Sensor cables cross the top of a cabinet from front to back and must stay clear of the pipes below. The sheet roof above them is large and needs something under its middle.

1. Fix to the frame's front and rear top rails. Their webs are 1,146 mm apart inside. Each has a lower lip and an upper flange, with 46 mm between them; from the frame's outer face the lip reaches 12 mm in and the flange 45.
2. The roof's underside lies 2 mm above the underside of those flanges.
3. Hold three cable clips underneath, each on one M5 bolt, 170, 420 and 670 mm behind the frame's front face.
4. Fitters lean on the roof: allow 200 N at mid-span.
5. Dry indoor air. 300 a year.

Cables below and a roof above suggest one channel with its web down and its legs up. The web takes the clips, and the legs catch the roof when someone leans on it.

It is folded from 2 mm mild steel, 60 mm wide and 45 mm high. The space between the rails' lips and flanges is 46 mm, and folding can put channel and rail half a millimetre out each: a channel that filled the space would have no play, and might jam. The legs therefore stop 3 mm short of the roof: the sheet sinks that far before it is propped. At 1,140 mm long the channel leaves 3 mm at each end and still laps the lower lips by 7 mm, where it is welded. It is powder coated with the frame.

A 200 N push at mid-span gives 57 N·m and about 28 MPa, and the channel bends by less than half a millimetre.

Three 5.5 mm holes in the web take the clips' bolts. Their nuts sit inside the open channel and can be reached until the roof goes on.

The model, in CadQuery:

```python
"""Cable rail. Its legs reach up under the roof, and prop it.

It is drawn upside down: -y is up in the cabinet. z points to the rear,
from the middle of the frame's depth, 575 mm behind its front face.
"""

import cadquery as cq

DEPTH = 1150
SHEET = 2
RAIL = 50
BEARER_W = 60
BEARER_H = RAIL - 2 * SHEET
PLAY = 1  # folding can put channel and rail half a millimetre out each
CLIP_Y = (170, 420, 670)
M5_HOLE = 5.5


def block(w, h, length, top, radius):
    """Bar along z with its top at y = top, and its two top edges rounded."""
    return (
        cq.Workplane("XY")
        .box(w, h, length)
        .translate((0, top - h / 2, 0))
        .edges("|Z and >Y")
        .fillet(radius)
    )


def channel(w, h, t, length, radius=1):
    """The back of its web lies on y = 0, and its legs point to -y.

    The inside radius counts in thicknesses.
    """
    outside = block(w, h, length, 0, (radius + 1) * t)
    inside = block(w - 2 * t, h - t, length, -t, radius * t)
    return outside.cut(inside)


w = BEARER_W
h = BEARER_H - PLAY
t = SHEET
length = DEPTH - 10
d = M5_HOLE
spots = [y - DEPTH / 2 for y in CLIP_Y]
radius = 1

holes = (
    cq.Workplane("XZ")
    .pushPoints([(0, z) for z in spots])
    .circle(d / 2)
    .extrude(h)
)

result = channel(w, h, t, length, radius).cut(holes)
```
